A folding chair's seat frame turns on its legs at four points, and each needs a permanent pin that lets the joint swing freely for years in sand and salt. The pin passes through a 25 mm leg tube with 2 mm walls, a 2 mm nylon washer and a 25 mm frame tube that sits slightly askew and takes up 25.7 mm. The two tubes' axes are 27.3 mm apart, each joint carries 250 N across the pin with a full-weight sitter and half as much again in a single proof load, and 200,000 pins go in each year.

A semi-tubular rivet closes in one stroke and can't work loose like a screw. The stack is 25 + 2 + 25.7 mm, and 0.3 mm of end play lets it turn, so it is set at 53.0 mm. That is longer than stock rivets, so it is cold headed from C10C steel and zinc plated.

Bending sets the diameter. Taking the load at the frame tube's axis and the pin as held at the leg's near wall, 250 N x 15.9 mm = 4.0 N m. That is 187 MPa in a 6 mm shank, and about 280 at the proof load, against a yield of about 300, so the joint still needs a test. A 5 mm shank would reach 323 under the sitter alone.

The head is 10.5 mm across and the rolled tail 9.6 mm, so both cover the 6.2 mm hole well. The tail's hollow goes only 0.5 mm below the roll, which leaves the rest of the shank solid.

CAD program (FreeCAD, mm):

```python
"""Pivot rivet."""

from math import cos, hypot, radians, sqrt
import FreeCAD as App
import Part
from FreeCAD import Vector

TUBE_D = 25
LEG_X = 272.5
LIMB_ANGLE = 32
RIVET_D = 6
HEAD = (1.75, 0.35)  # across and high, in diameters of the shank
ROLL = (1.6, 0.23)
HOLLOW = 0.5  # the tail's bore reaches so far under the roll, so that the tubes ride on solid steel
WASHER_D = 16
WASHER_T = 2
END_PLAY = 0.3  # outlasts the swelling of wet nylon
TUBE_R = TUBE_D / 2
LIMB_TO_PIVOT = LEG_X / cos(radians(LIMB_ANGLE))
SKEW = (TUBE_D + WASHER_T) / 2 / LIMB_TO_PIVOT
LIMB_R = TUBE_R * hypot(1, SKEW) + SKEW * WASHER_D / 2  # from a limb's axis to the face of its washer


def make_rivet(grip):
    """As set: the head bears on z = 0, the tail is rolled over at z = grip."""
    r, bore = RIVET_D / 2, RIVET_D / 3
    head_r, head_h, roll_r, roll_h = HEAD[0] * r, HEAD[1] * RIVET_D, ROLL[0] * r, ROLL[1] * RIVET_D
    dome_r = (head_r**2 + head_h**2) / (2 * head_h)
    dome_mid = Vector(head_r / 2, 0, dome_r - head_h - sqrt(dome_r**2 - (head_r / 2) ** 2))
    dome = Part.Arc(Vector(0, 0, -head_h), dome_mid, Vector(head_r, 0, 0)).toShape()
    shank = Part.makePolygon([
        Vector(head_r, 0, 0),
        Vector(r, 0, 0),
        Vector(r, 0, grip),
        Vector(roll_r, 0, grip),
    ])
    roll = Part.Arc(
        Vector(roll_r, 0, grip),
        Vector((roll_r + bore) / 2, 0, grip + roll_h),
        Vector(bore, 0, grip),
    ).toShape()
    hollow = Part.makePolygon([
        Vector(bore, 0, grip),
        Vector(bore, 0, grip - HOLLOW),
        Vector(0, 0, grip - HOLLOW),
        Vector(0, 0, -head_h),
    ])
    profile = Part.Face(Part.Wire([dome] + shank.Edges + [roll] + hollow.Edges))
    return profile.revolve(Vector(0, 0, 0), Vector(0, 0, 1), 360)


PIVOT_GRIP = TUBE_D + WASHER_T + 2 * LIMB_R + END_PLAY
pivot_rivet = make_rivet(PIVOT_GRIP)

result = pivot_rivet
Part.show(result)
```
